- Covers a quadcopter's boards from above and carries its GPS mast.
- Datum: centre of the upper plate's top face, nose toward -y, z up.
- Rests on four M2.5 posts at (±29, ±35, 27.5). At the nose, two M2 screws at (±11.6, -80) hold it to the plate, which ends at y = -83.
- Mast: a block on a 1.5 mm deck, 64 mm wide, centred at y = 35 and 15.4 mm deep at most; M2 screws at (0, 31) and (0, 39) come up through the roof.
- Boards: 50 mm square at the centre, up to 24 mm high. Their cables leave at the rear.
- Propellers sweep 115 mm around (±130.8, ±130.8).
- Load: 7 N in any direction, 69 mm above the roof.
- Dry weather. 500 a year.

A moulded cover would need a tool and then a bracket for the mast. One strip of 1.21 mm aluminium serves as both; 5052-H32 bends without cracking.

The roof is 64 mm wide, 3 mm beyond the posts' axes on each side, and runs back under the whole deck. In front it narrows to a 34 mm tongue, which is rolled down at a radius of 22 mm and ends in a flat toe bent on the brake. Large blends of 32 and 10 mm join tongue and roof. The sides and rear stay open for cables, which dry weather permits, and the propellers pass the roof about 18 mm away.

The toe's holes are 2.5 mm for M2 screws, because two bends lie between them and the posts and their errors add up. Vents and small holes are cut in the same laser pass.

The mast makes the roof the weak place: 13 N at the mast's top is estimated to use 0.6 of its yield, to be tested.

CAD program (build123d, mm):

```python
"""Canopy. It stands on z = 0, the upper plate's top."""

import math
from build123d import *

HOLE_M2 = 2.2
HOLE_M25 = 2.7
NOSE = 83
NOSE_SCREWS = [(x, -80) for x in (-11.6, 11.6)]
POST, POST_GRID = 27.5, (58, 70)
CANOPY_SHEET = 1.21  # it carries the mast
CANOPY_WIDTH, CANOPY_CORNER = 64, 2.5
CANOPY_SHOULDER, SHOULDER_R, TONGUE_WIDTH, TONGUE_NECK, NECK_R = -37.5, 10, 34, -64.3, 32
BROW, BROW_R, TOE, TOE_BEND_R, TOE_CORNER = -53, 22, -NOSE, 1.3, 4.5
TOE_HOLE = 2.5  # wide for an M2 screw, since two bends lie between it and the posts
ROOF_HOLE_D, ROOF_HOLE_GRID, ROOF_HOLE_Y = 4.2, (22.6, 10.4), -28.8
FRONT_VENT = [(0, -35.5, 1.8), (-1, -40, 2.7), (-0.8, -45, 2), (0.8, -45, 2), (1, -40, 2.7)]  # x, y and radius of each corner
REAR_VENT = [(-2.2, -11.3, 1.2), (0, -17, 1.8), (2.2, -11.3, 1.2)]
ROOF_SLIT, ROOF_SLIT_X, ROOF_SLIT_Y = (3.6, 1.6), 3.2, -7.8
MAST_Y = POST_GRID[1] / 2
DECK_DEPTH, DECK_BULGE, DECK_BULGE_WIDTH, DECK_BULGE_RUN = 11, 15.4, 11, 3.5
CANOPY_REAR, CANOPY_TAIL = MAST_Y + DECK_DEPTH / 2, MAST_Y + DECK_BULGE / 2  # the roof backs the whole deck
BLOCK_SCREWS = (-4, 4)


def polar(radius, angle):
    return Vector(radius, 0).rotate(Axis.Z, angle)


def grid(width, length):
    return [(i * width / 2, j * length / 2) for j in (-1, 1) for i in (-1, 1)]


def corners_near(sketch, points):
    return [sketch.vertices().sort_by_distance(Vector(point))[0] for point in points]


def belt(rounds):
    """The shape that a tight belt takes round circles (x, y, radius), which are listed anticlockwise."""
    runs = []
    for (xa, ya, ra), (xb, yb, rb) in zip(rounds, [*rounds[1:], rounds[0]]):
        normal = math.degrees(math.atan2(yb - ya, xb - xa) - math.acos((ra - rb) / math.hypot(xb - xa, yb - ya)))
        runs.append((Vector(xa, ya) + polar(ra, normal), Vector(xb, yb) + polar(rb, normal)))
    with BuildSketch() as shape:
        with BuildLine():
            for (start, end), (after, _) in zip(runs, [*runs[1:], runs[0]]):
                Line(start, end)
                TangentArc(end, after, tangent=end - start)
        make_face()
    return shape.sketch


POSTS = grid(*POST_GRID)


def canopy_plan():
    """The canopy seen from above, with all its openings."""
    right = [(TONGUE_WIDTH / 2, TOE), (TONGUE_WIDTH / 2, TONGUE_NECK), (CANOPY_WIDTH / 2, CANOPY_SHOULDER), (CANOPY_WIDTH / 2, CANOPY_REAR),
             (DECK_BULGE_WIDTH / 2 + DECK_BULGE_RUN, CANOPY_REAR), (DECK_BULGE_WIDTH / 2, CANOPY_TAIL)]
    vents = [belt(FRONT_VENT), belt(REAR_VENT)]
    with BuildSketch() as plan:
        Polygon(*right, *((-x, y) for x, y in reversed(right)), align=None)
        for (x, y), radius in zip(right, (TOE_CORNER, NECK_R, SHOULDER_R, *[CANOPY_CORNER] * 3)):
            fillet(corners_near(plan, [(x, y), (-x, y)]), radius)
        add(vents, mode=Mode.SUBTRACT)
        with Locations((0, ROOF_HOLE_Y)), GridLocations(*ROOF_HOLE_GRID, 2, 2):
            Circle(ROOF_HOLE_D / 2, mode=Mode.SUBTRACT)
        with Locations((0, ROOF_SLIT_Y)), GridLocations(2 * ROOF_SLIT_X, 0, 2, 1):
            SlotOverall(*ROOF_SLIT, mode=Mode.SUBTRACT)
        with Locations(*POSTS):
            Circle(HOLE_M25 / 2, mode=Mode.SUBTRACT)
        with Locations(*((0, MAST_Y + y) for y in BLOCK_SCREWS)):
            Circle(HOLE_M2 / 2, mode=Mode.SUBTRACT)
        with Locations(*NOSE_SCREWS):
            Circle(TOE_HOLE / 2, mode=Mode.SUBTRACT)
    return plan.sketch


t, top, front = CANOPY_SHEET, POST + CANOPY_SHEET, BROW - BROW_R
plan = canopy_plan()
with BuildPart() as canopy:
    with BuildSketch(Plane.YZ) as side:
        Polygon((TOE, 0), (front + t, 0), (front + t, POST), (CANOPY_TAIL, POST), (CANOPY_TAIL, top), (front, top), (front, t), (TOE, t), align=None)
        for corner, radius in (((front, top), BROW_R), ((front + t, POST), BROW_R - t), ((front, t), TOE_BEND_R), ((front + t, 0), TOE_BEND_R + t)):
            fillet(corners_near(side, [corner]), radius)
    extrude(amount=CANOPY_WIDTH, both=True)
    extrude(plan, top, mode=Mode.INTERSECT)

result = canopy.part
```
